- Top and both ends of a parcel robot's cover; 150 needed yearly.
- Datum: floor, midway between the wheels; x rearward, z up.
- Side panels close it. They lean in 18°, reaching y ±217 at z 186, with vertical corner faces turned 38° through x ±206, y ±217.
- Inside: a deck at z 170, with post feet up to z 182. Tray parts move above z 215.
- Passing up through it: posts with 20 mm buffers on top at x ±151, y −166; hinge posts, 10 x 22 mm, at x ±140, y 175.6; an aerial 13 mm across at x −151, y 3.
- Service opening for a 260 x 75 mm battery centred on y −93, whose lead stands 8 mm out of its rear end; strap screws at x ±80, y −142.5.
- Two 2 mm lids lie on the top and close that opening round the tray's push rod, which moves at x 0 within y 6 to 64.5. They keep fingers from the crank below. Each is held by four M4 self-clinching nuts in the top, at x ±30 and ±112, y −144 and 152.
- Rear: stop button and main switch in 22.5 mm panel holes, reachable past a tray that ends at x 277; charging contacts, y ±37, z 62 to 84.
- Front: sensors at y ±112 to ±168 look out below z 38.

Top, slopes and ends are one strip of 2 mm aluminium 5052 with four bends. It needs no tool and leaves only the side seams to weld; hood and panels are then powder coated together.

The top lies at z 186, just over the post feet. From x ±206 it slopes down at 35° to a nose at x ±265. The rear slope points the stop button up and outward, so its head clears the tray's edge. Below the nose the ends lean inward by 18°.

The lower edge is at z 43 where the sensors look out, and drops to z 31 in the middle 192 mm. A notch 92 mm wide and up to z 90 frees the charging contacts.

The service opening is 272 x 279 mm, 6 mm longer than the battery's case at each end. The battery's lead reaches 2 mm past the rear edge, so the battery goes in tipped, that end first. Two notches in its edge let a driver reach the strap screws. The post holes, 28 and 32 mm, leave play for lowering the welded shell over the posts.

The model, in build123d:

```python
"""Hood."""

import functools
from math import cos, radians, sin, tan
from build123d import *

sind, cosd, tand = (lambda a: sin(radians(a))), (lambda a: cos(radians(a))), (lambda a: tan(radians(a)))
X = Vector(1, 0, 0)
Y = Vector(0, 1, 0)
BOTH = (-1, 1)
FAR = 600  # longer than anything that is cut
CLINCH = {4: (5.4, 7.9, 2), 5: (6.4, 8.7, 2), 6: (8.7, 11, 4)}  # self-clinching nuts: shank, body, height
SHELL_T, SHELL_BEND, NOSE_BEND = 2, 2, 6
TOP_Z, TOP_X, TOP_Y = 186, 206, 217
CHIN_Z = 43
APRON_Z = 31
APRON_Y = 96
APRON_RAMP = 16
NOSE_X, SLOPE, END_LEAN, SIDE_LEAN, FACET_TURN = 265, 35, 18, 18, 38
POST_X, POST_Y, POST_HOLE = 151, 166, 28
NOSE_Z = TOP_Z - (NOSE_X - TOP_X) * tand(SLOPE)
SIDE = Plane((0, TOP_Y, TOP_Z), x_dir=-X, z_dir=(0, cosd(SIDE_LEAN), sind(SIDE_LEAN)))
FACET = Plane((TOP_X, TOP_Y, 0), x_dir=(-sind(FACET_TURN), cosd(FACET_TURN), 0), z_dir=(cosd(FACET_TURN), sind(FACET_TURN), 0))
END = Plane((NOSE_X, 0, NOSE_Z), x_dir=Y, z_dir=(cosd(END_LEAN), 0, -sind(END_LEAN)))
RAMP = Plane((TOP_X, 0, TOP_Z), x_dir=Y, z_dir=(sind(SLOPE), 0, cosd(SLOPE)))
HATCH_X, HATCH_Y, HATCH_NOTCH, HINGE_HOLE = 136, (-134, 145), 14, 32  # the service hatch under the tray
LID_SCREWS = [(x, y) for x in (30, 112) for y in (-144, 152)]
AERIAL_XY, AERIAL_HOLE = (-POST_X, 3), 18
STOP_Y, SWITCH_Y, BUTTON_DOWN, BUTTON_HOLE = 0, 129, 44, 22.5  # IEC 60947-5-1 panel holes
NOTCH_W, NOTCH_Z = 92, 90  # for the charging contacts
TRAY_Z, REST_LEAN, TRAY_T = 257.5, 1.5, 4  # at rest the tray's floor falls toward -y
TRAY_AT = Location((0, 0, TRAY_Z), (REST_LEAN, 0, 0))
CRADLE_T = 3
HINGE_X = 140
HINGE_Y = 175
LEVER = 105
CLEVIS_H = 20
CRADLE_AT = TRAY_AT * Pos(0, 0, -TRAY_T)
HINGE, ROD_TOP = ((CRADLE_AT * Pos(0, y, -CRADLE_T - CLEVIS_H)).position for y in (HINGE_Y, HINGE_Y - LEVER))
HINGE_SPOTS = [(way * HINGE_X, HINGE.Y) for way in BOTH]
BATTERY_Y = -93
STRAP_X = 80
STRAP_SCREW = 49.5
HATCH_SCREWS = [(way * x, y) for way in BOTH for x, y in LID_SCREWS]


def holes(plane, *groups):
    """Round holes on plane; each group is (diameter, spots)."""
    with BuildSketch(plane) as s:
        for d, spots in groups:
            with Locations(spots):
                Circle(d / 2)
    return s.sketch


@functools.cache
def under_hood():
    """The room under the hood, across the whole width."""
    foot = NOSE_X - NOSE_Z * tand(END_LEAN)
    with BuildPart() as p:
        with BuildSketch(Plane.XZ) as s:
            Polygon((foot, 0), (NOSE_X, NOSE_Z), (TOP_X, TOP_Z), (-TOP_X, TOP_Z), (-NOSE_X, NOSE_Z), (-foot, 0), align=None)
            offset(amount=-SHELL_T, kind=Kind.INTERSECTION)
            fillet(s.vertices().group_by(Axis.Y)[1], NOSE_BEND)
            fillet(s.vertices().group_by(Axis.Y)[-1], SHELL_BEND)
        extrude(amount=FAR / 2, both=True)
    return p.part


@functools.cache
def between_sides():
    """The room within the outer faces of both side panels."""
    with BuildPart() as p:
        Box(FAR / 2, FAR / 2, TOP_Z + 10, align=Align.MIN)
        for wall in (SIDE, FACET):
            split(bisect_by=wall, keep=Keep.BOTTOM)
        fillet([e for e in p.edges() if all(abs(wall.to_local_coords(e.center()).Z) < 0.01 for wall in (SIDE, FACET))], SHELL_BEND + SHELL_T)
        mirror(about=Plane.YZ)
        mirror(about=Plane.XZ)
    return p.part


down = lambda z: (z - NOSE_Z) / cosd(END_LEAN)
hem = [(APRON_Y, down(APRON_Z)), (APRON_Y + APRON_RAMP, down(CHIN_Z)), (FAR / 2, down(CHIN_Z)), (FAR / 2, down(-10))]
skin = Shell([f & between_sides() for f in under_hood().faces() if abs(f.normal_at().Y) < 0.5 and f.center().Z > APRON_Z])
with BuildPart() as p:
    add(Solid.thicken(skin, SHELL_T))
    with BuildSketch(END, Plane(Rot(0, 0, 180) * END.location)) as s:
        Polygon(*[(-u, v) for u, v in hem], *hem[::-1], align=None)
        fillet(s.vertices().filter_by(lambda v: abs(v.X) < FAR / 4), 6)
    extrude(amount=2 * SHELL_T, both=True, mode=Mode.SUBTRACT)
    with BuildSketch(END):
        with Locations((0, down(NOTCH_Z))):
            RectangleRounded(NOTCH_W, NOTCH_Z, 5, align=(Align.CENTER, Align.MAX))
    extrude(amount=2 * SHELL_T, both=True, mode=Mode.SUBTRACT)
    with BuildSketch(Plane.XY.offset(TOP_Z)):
        with Locations([(way * POST_X, -POST_Y) for way in BOTH]):
            Circle(POST_HOLE / 2)
        with Locations(HINGE_SPOTS):
            Circle(HINGE_HOLE / 2)
        with Locations((0, sum(HATCH_Y) / 2)):
            RectangleRounded(2 * HATCH_X, HATCH_Y[1] - HATCH_Y[0], 10)
        with Locations([(way * STRAP_X, HATCH_Y[0]) for way in BOTH]):
            SlotCenterToCenter(2 * (HATCH_Y[0] - BATTERY_Y + STRAP_SCREW), HATCH_NOTCH, rotation=90)  # a driver's way to the battery straps
        with Locations(HATCH_SCREWS):
            Circle(CLINCH[4][0] / 2)
        with Locations(AERIAL_XY):
            Circle(AERIAL_HOLE / 2)
    extrude(amount=-SHELL_T, mode=Mode.SUBTRACT)
    extrude(holes(RAMP, (BUTTON_HOLE, [(STOP_Y, -BUTTON_DOWN), (SWITCH_Y, -BUTTON_DOWN)])), -SHELL_T, mode=Mode.SUBTRACT)

result = p.part
```
